- Watertight cover for a socket's mouth, turned by a gloved hand. Datum: mouth plane, Z outward, Y towards the hinge.
- Mouth lip: 72.5 to 76 mm across, on a 79 mm barrel; a keyway 9 wide breaks it, out to 42 from the axis. The lip runs on outside the keyway, out to 44.
- Two opposite ramps, 95.5 across. Their undersides fall from Z -7 to a land at Z -9.5. Lugs must lie on 85.5 and be at most 16 wide. Locked on the lands, they lie along X; the cap opens counterclockwise, seen from outside.
- Sponge ring, 84 x 66 x 5, to be squeezed to 3.3.
- The cap hangs on an arm with its underside at Z 10.5, by a stud with 12 mm legs. The legs' two barbs are 4 wide and catch at Z 7.6.
- The arm must stop the cap after 50 degrees of opening turn. It is a channel, open below; its inner sides lie about 14.6 from the centre line, 17 from the axis towards the hinge.
- Outdoors, dropped; 5,000 a year.

Knocks matter more than stiffness here, so it is plain PA6, moulded, with a 3 mm floor and a skirt 117 mm across. Eight raised pads round the skirt give gloves a hold.

The two lugs point inward, which a straight-pull mould cannot release. I mould them as hollow blocks reaching down to the floor, then run a disc cutter under them. It clears a 96.5 mm circle, 0.5 mm beyond the ramps all round, and leaves lugs 5 mm thick with their faces at Z -9.5. A slope on their inner edge leads them over the mouth.

The sponge sits in a groove 0.8 deep, its seat at Z 3.3, so the lugs on the land set the squeeze at 1.7 mm. An 84 mm sponge would end at the keyway's wall, 42 from the axis, and leak there. So I ask the sponge's designer for 88 mm across, which covers the 2 mm of lip outside the keyway; it bends past the lugs on its way in. Its groove is 88.4 across. In the mould the lugs' blocks fill part of the groove's edge, and the first disc is too wide for a groove of 11.4 mm. A second one, 10 mm across on a 6 mm neck, finishes it there to Z 3.3.

A central hub, bored 12.1, takes the stud, and two windows catch its barbs. The hub closes over the windows and the floor lies under them, so the mould needs two small slides to form them. A small block on top, 22 mm from the centre, meets the arm's side at 50 degrees.

The part in CadQuery (millimetres):

```python
"""Cap."""

from math import radians, tan
import cadquery as cq

DRAFT = tan(radians(0.5))
BAYONET_R, LUG_R = 95.5 / 2, 85.5 / 2  # IEC 60309-2, 60/63 A watertight: across the ramps, and between the lugs of a cap or a plug's ring
RAMP_Z = -9.5
LUG_W = 16
LUG_T = 5
LUG_WALL = 2.4
LUG_REACH = BAYONET_R + 0.5
CAP_R, CAP_BORE_R, CAP_RIM, CAP_FLOOR, CAP_TOP, CAP_HUB_Z, CAP_PADS, RIM_BEVEL = 58.5, 54, -16.5, 2.5, 5.5, 10.3, 8, 1
GASKET_D, GASKET_BORE, GASKET_T, GASKET_SQUEEZE = 88, 66, 5, 1.7  # closed-cell chloroprene sponge; covers the lip outside the keyway
GASKET_SEAT = GASKET_T - GASKET_SQUEEZE
GROOVE_CUTTER_D = 10  # fits between the groove's walls
STUD_D = 12
JOURNAL_D = 14
BARB_W = 4
BARB_Z = 7.6
ARM_UNDER = 10.5
STOP_T, STOP_L, STOP_R, STOP_ANGLE = 3, 9, 22, 68.4


def outline(points):
    """A polygon; a corner with a third number is rounded to that radius."""
    sketch = cq.Sketch().polygon([p[:2] for p in points + points[:1]])
    for p in points:
        if len(p) > 2:
            sketch = sketch.vertices(cq.selectors.NearestToPointSelector((p[0], p[1], 0))).fillet(p[2]).reset()
    return sketch


def turned(profile, arc=360):
    """A profile of (radius, z) revolved about Z, evenly to both sides of X."""
    solid = cq.Workplane("XZ").placeSketch(outline(profile)).revolve(arc, (0, 0, 0), (0, 1, 0))
    return solid.rotate((0, 0, 0), (0, 0, 1), -(arc % 360) / 2)


def rod(d, start, end, d_end=None):
    return turned([(0, start), (d / 2, start), ((d_end or d) / 2, end), (0, end)])


def flat_ring(d, bore, thickness):
    return cq.Workplane("XY").circle(d / 2).circle(bore / 2).extrude(thickness)


def lug_block(x, length, width, draft):
    """A block from x outwards, from the gasket's seat down to the lugs' ends; it narrows by the draft on each side."""
    depth = GASKET_SEAT - RAMP_Z + LUG_T
    inset = 2 * draft * depth
    return (
        cq.Workplane("XY", origin=(x + length / 2, 0, GASKET_SEAT))
        .rect(length, width)
        .workplane(offset=-depth)
        .rect(length - inset, width - inset)
        .loft()
    )


def cap_moulding():
    """The cap as it leaves the mould: its two lugs are hollow blocks that reach down to the floor."""
    hub, lean = JOURNAL_D / 2 + 1.6, DRAFT * (GASKET_SEAT - RAMP_Z)
    cap = turned([(0, CAP_HUB_Z), (hub, CAP_HUB_Z), (hub + 0.2, CAP_TOP), (CAP_R - 1.8, CAP_TOP, 2.5), (CAP_R - 1.3, CAP_RIM + 4), (CAP_R - 0.1, CAP_RIM + 4),
                  (CAP_R, CAP_RIM + RIM_BEVEL), (CAP_R - RIM_BEVEL, CAP_RIM), (0, CAP_RIM)])

    # grip pads
    pad = turned([(CAP_BORE_R + 1, CAP_RIM + 3), (CAP_R - 0.2, CAP_RIM + 3), (CAP_R - 0.4, 2.2, 0.6), (CAP_BORE_R + 1, 2.2)], 14)
    for i in range(CAP_PADS):
        cap = cap.union(pad.rotate((0, 0, 0), (0, 0, 1), 25.5 + i * 360 / CAP_PADS))

    cavity = turned([(0, CAP_RIM), (CAP_BORE_R + 1, CAP_RIM), (CAP_BORE_R, CAP_FLOOR, 1), (0, CAP_FLOOR)])
    cavity = cavity.union(flat_ring(GASKET_D + 0.4, GASKET_BORE - 0.4, GASKET_SEAT - CAP_FLOOR).translate((0, 0, CAP_FLOOR)))  # the gasket's groove

    # lugs
    lug = lug_block(LUG_R - lean, CAP_R - LUG_R + LUG_WALL, LUG_W + 2 * lean, DRAFT).cut(
        lug_block(LUG_R + LUG_WALL, CAP_R - LUG_R - LUG_WALL, LUG_W - 2 * LUG_WALL, -DRAFT)
    )
    cavity = cavity.cut(lug).cut(lug.rotate((0, 0, 0), (0, 0, 1), 180))
    cap = cap.cut(cavity)

    cap = cap.cut(rod(2 * LUG_R + 2.6, RAMP_Z - LUG_T, RAMP_Z, 2 * LUG_R))  # the lugs' lead-in over the mouth
    cap = cap.cut(rod(STUD_D + 0.1, CAP_TOP, CAP_HUB_Z, STUD_D + 0.2))

    # windows for the stud's barbs
    cap = cap.cut(
        cq.Workplane("XY", origin=(0, 0, CAP_TOP)).box(2 * hub + 2, BARB_W + 0.6, BARB_Z + 0.1 - CAP_TOP, centered=(True, True, False))
    )

    # pointers on the rim
    pointer = (
        cq.Workplane("YZ", origin=(CAP_BORE_R + 1.1, 0, 0))
        .polyline([(-5, CAP_RIM), (1.5, CAP_RIM - 2.3), (4, CAP_RIM - 2), (5, CAP_RIM)])
        .close()
        .extrude(2.1)
    )
    for angle in (32, 45):
        cap = cap.union(pointer.rotate((0, 0, 0), (0, 0, 1), angle))

    # meets the arm when the lugs are free
    stop = (
        cq.Workplane("XY", origin=(STOP_R, 0, CAP_TOP))
        .placeSketch(cq.Sketch().rect(STOP_T, STOP_L).vertices().fillet(1.2))
        .extrude(ARM_UNDER + 2 - CAP_TOP, taper=0.6)
    )
    return cap.union(stop.rotate((0, 0, 0), (0, 0, 1), STOP_ANGLE))


def make_cap():
    # One piece with its lugs; the room for the ramps is milled under them, where a mould with lifters would form it
    cap = cap_moulding().cut(rod(2 * LUG_REACH, RAMP_Z, CAP_FLOOR))

    # a smaller cutter finishes the gasket's groove where the lugs' blocks stood
    groove_d = GASKET_D + 0.4
    return cap.cut(flat_ring(groove_d, groove_d - 2 * GROOVE_CUTTER_D, GASKET_SEAT))


result = make_cap()
```
